- Lower half of the gearbox for a robot's left side brush: 170 rpm, 0.04 N m, 0.14 N m when jammed.
- Datum: output axis at the lower end of its bush; x along the gears, heights up the axis.
- Output bush: 7 x 10 x 5 mm, pressed in from below, height 0 to 5.
- Fixed gear pins, 1.5 mm: at x 11.5, foot at 5.6, gear from 7.4; at x 23, foot at 6.8, gear from 10.1. Motor pinion at x 34.5. Largest gear 18.6 mm across.
- The cover carries the motor. It closes the box at height 18, with 2.2 mm screws at x -13.5 and 49.5.
- Two level chassis posts for 2.9 mm screws, at x 17, y ±16, height about 13. The output axis leans 4 degrees, about the line of gears, with its top toward +y.
- The output passes a 17 mm hole in the chassis. Hair, dust and grease are present.
- A felt washer round the output, 14 mm across and 1 mm thick, is glued to the case's lower end, height -1 to 0.
- Needed: 50,000 a year.

Four axes in a row suggest a long, round-ended tub. It is moulded in ABS with a 1.6 mm floor and a cavity 21 mm wide, which leaves just over 1 mm round the largest gear.

The lean is built into the ears. They are cut by two level planes, while the rest of the case stands square to the tilted axis. Over 32 mm, 4 degrees makes 2.2 mm, so one ear sits that much higher on the case than the other. The chassis posts can then stay plain and equal. A jam puts only 0.14 / 0.032 = 4.4 N on each ear.

A 14 mm neck reaches down through the chassis and holds the bush against a shoulder. The pins press into bosses that end 0.1 mm under their gears. The pin at x 11.5 starts so low that the floor has a small boss outside to cover it. Lobes at both ends take the cover's screws.

The model, in CadQuery:

```python
"""Left brush case. Heights are 17 mm more than in the brief: the bush's lower end is at z = 17."""

import math
import cadquery as cq

WALL = 2.0
DRAFT = 0.6
TIGHT = 0.08
BIG = dict(d=2.9, head=5.5, high=2.4, pilot=2.3, clear=3.2, boss=6.4)  # thread-forming screw ST2.9
SMALL = dict(d=2.2, head=4.2, high=1.8, pilot=1.7, clear=2.5, boss=5.0)  # thread-forming screw ST2.2


def tight(d):
    """The hole in plastic for a pressed pin or bush: it is strained by 0.8 %."""
    return d - min(0.008 * d, TIGHT)


BUSH = dict(wheel=(5, 8, 4), brush=(7, 10, 5), small=(3, 6, 4), roller=(10, 13, 3), stub=(4, 7, 3))  # sintered bronze after ISO 2795: bore, outside, length; the roller's is sintered to order
BRUSH_TILT = 4.0
BRUSH_Z = 12.0
BRUSH_M = 0.5
BRUSH_TEETH = (10, 36)
BRUSH_STEP = BRUSH_M * sum(BRUSH_TEETH) / 2
BRUSH_PINS, BRUSH_MOTOR = [(2 * BRUSH_STEP, 0), (BRUSH_STEP, 0)], (3 * BRUSH_STEP, 0)
BRUSH_BOX = (22.6, 24.2, 35.0, 36.8)
BRUSH_LEVELS = (27.1, 24.4)
BRUSH_PIN_Z = (23.8, 22.6)
BRUSH_SCREWS = [(-13.5, 0), (49.5, 0)]
BRUSH_EARS = [(17, 16), (17, -16)]
BRUSH_SEAT = 30.0
BRUSH_NECK, BRUSH_BUSH_Z = 14.0, (17.0, 30.4)


def disc(d, start, end, at=(0, 0)):
    """A round boss or pocket; its side leans in by the draft on the way."""
    return cq.Workplane("XY", origin=(*at, start)).circle(d / 2).extrude(end - start, taper=DRAFT)


def slot(a, b, d, start, end):
    """A slot along x between two centres; its sides lean in by the draft on the way."""
    return (
        cq.Workplane("XY", origin=((a[0] + b[0]) / 2, a[1], start))
        .slot2D(abs(b[0] - a[0]) + d, d)
        .extrude(end - start, taper=DRAFT)
    )


def turned(*profile, at=(0, 0)):
    """A solid of revolution about a vertical axis, from (radius, height) corners."""
    return (
        cq.Workplane("XZ")
        .polyline(profile)
        .close()
        .revolve(360, (0, 0, 0), (0, 1, 0))
        .translate((*at, 0))
    )


def bore(d, at, mouth, floor, lead=0.3, land=None):
    """A cored hole with a lead-in. A seat is straight for the length `land` above its floor; what is deeper than 5.5 has draft about its mean size."""
    way, deep, slope = math.copysign(1, floor - mouth), abs(floor - mouth), math.tan(math.radians(DRAFT))
    taper = deep * slope * 0.6 if deep > 5.5 else 0
    if land:
        wall = [(d / 2 + 6 * (deep - land) * slope, mouth + way * lead), (d / 2, floor - way * land), (d / 2, floor)]
    else:
        wall = [(d / 2 + taper, mouth + way * lead), (d / 2 - taper, floor)]
    return turned((0, mouth), (wall[0][0] + lead, mouth), *wall, (0, floor), at=at)


floor, inside, top, _ = BRUSH_BOX

case = slot((0, 0), BRUSH_MOTOR, 24.4, top, floor)
for screw in BRUSH_SCREWS:
    case = case.union(slot(screw, (BRUSH_STEP, 0), SMALL["boss"] + 0.4, top, floor))

# The two ears of the tilted case, between two level planes.
slab = (
    cq.Workplane("XY", origin=(0, 0, BRUSH_SEAT))
    .box(100, 100, WALL, centered=(True, True, False))
    .rotate((0, 0, BRUSH_Z), (1, 0, BRUSH_Z), BRUSH_TILT)
)
ears = (
    cq.Workplane("XY", origin=(0, 0, BRUSH_SEAT - 2))
    .pushPoints([(x, 0.75 * y) for x, y in BRUSH_EARS])
    .slot2D(abs(BRUSH_EARS[0][1]) / 2 + 7.4, 7.4, 90)
    .extrude(50 - (BRUSH_SEAT - 2))
    .intersect(slab)
)
case = case.union(ears)

# Where the gear case's ears lie on the chassis.
tilt = math.radians(BRUSH_TILT)
aside = (BRUSH_SEAT - BRUSH_Z) * math.tan(tilt)
posts = [
    (x, (y + aside) * math.cos(tilt) - (BRUSH_SEAT + 1 - BRUSH_Z) * math.sin(tilt))
    for x, y in BRUSH_EARS
]
case = case.cut(
    cq.Workplane("XY", origin=(0, 0, 20)).pushPoints(posts).circle((BIG["clear"] + 0.4) / 2).extrude(20)
)

case = case.cut(slot((0, 0), BRUSH_MOTOR, 21, top, inside).faces("<Z").edges().fillet(0.6))
for screw in BRUSH_SCREWS:
    case = case.cut(bore(SMALL["pilot"], screw, top, top - 9))

# A blind seat with a shoulder for a pressed bush.
_, outside, long = BUSH["brush"]
mouth = BRUSH_BUSH_Z[0]
case = (
    case.union(disc(BRUSH_NECK, floor, mouth))
    .cut(bore(tight(outside), (0, 0), mouth, mouth + long, land=2.5))
    .cut(disc(7.8, mouth, inside))
)

case = case.union(disc(4.2, floor, floor - 1, BRUSH_PINS[1]))
for at, level, foot in zip(BRUSH_PINS, BRUSH_LEVELS, BRUSH_PIN_Z):
    case = case.union(disc(4, inside, level - 0.1, at))
    case = case.cut(bore(tight(1.5), at, level - 0.1, foot, 0.2))

result = case
```
